Vanes slide in the slots of a dental air motor's rotor and turn air pressure into torque. Distances are from the rotor's axis.

- Rotor: hub radius 5.46 mm, length 16.44 mm. Slots are 1 mm wide; their floor is an arc of 40 mm radius, nearest the axis (1.4 mm) at mid-length.
- Cylinder: 12.4 mm bore, 0.7 mm off the rotor's axis, so the wall lies 5.5 to 6.9 mm away during a turn. The vane must follow it.
- End plates: 16.5 mm apart.
- Spring: 1 mm across, in a 1.1 mm radial hole at mid-length. It starts at 1.1 mm and needs a length of 2.4 to 3.8 mm.
- Air at 0.3 MPa, from either side; 22,000 rpm.
- Oil mist, and steam at 135 °C after each patient.
- Five per motor: 25,000 a year.

Light weight and low wear on steel point to phenolic laminate, in a carbon-cloth grade that steam doesn't swell. It is milled from strip.

At 0.95 mm thick the vane has 0.05 mm of play in its slot, and at 16.44 mm long 0.06 mm between the end plates. The height is 4 mm. Pushed fully in, it clears the slot's floor by about 0.1 mm; fully out, 2.56 mm of it, over three fifths, stays guided. Air on the exposed 1.44 mm bends it with 0.3 × 1.44²/2 / (0.95²/6) = 2 MPa.

The back follows the slot's 40 mm arc; a straight back would strike the floor's raised ends. A notch at mid-length, 1.1 mm wide and 2 mm deep, gives the spring its length.

The tip is crowned to a 1 mm radius. The off-centre bore tilts under it by up to 7.7°, which moves the contact only 0.13 mm, so it never runs on a corner.

The model, in FreeCAD:

```python
"""Vane. The crowned tip lies on the z axis and points along +x; the back follows the slot's floor."""

import math

import FreeCAD as App
import Part
from FreeCAD import Vector

CYLINDER_L = 16.5
END_GAP = 0.03
VANE_SAW_D = 80
POCKET_D = 1.1
VANE_T, VANE_H, VANE_BACK, VANE_TIP = 0.95, 4, 2, 1
ROTOR_L = CYLINDER_L - 2 * END_GAP

saw_cut = Part.makeCylinder(
    VANE_SAW_D / 2,
    2 * VANE_T,
    Vector(VANE_SAW_D / 2 - VANE_H, -VANE_T, 0),
    Vector(0, 1, 0),
)
pocket = Part.makeBox(
    VANE_H,
    2 * VANE_T,
    POCKET_D,
    Vector(-VANE_BACK - VANE_H, -VANE_T, -POCKET_D / 2),
)

# Profile with the crowned tip, long enough for the saw to cut the back
y = VANE_T / 2
z = -ROTOR_L / 2
tip_x = math.sqrt(VANE_TIP**2 - y**2) - VANE_TIP
a = Vector(-2 * VANE_H, -y, z)
b = Vector(tip_x, -y, z)
c = Vector(tip_x, y, z)
d = Vector(-2 * VANE_H, y, z)
profile = Part.Wire([
    Part.LineSegment(a, b).toShape(),
    Part.Arc(b, Vector(0, 0, z), c).toShape(),
    Part.LineSegment(c, d).toShape(),
    Part.LineSegment(d, a).toShape(),
])

vane = Part.Face(profile).extrude(Vector(0, 0, ROTOR_L))
vane = vane.common(saw_cut).cut(pocket)

result = vane
Part.show(result)
```
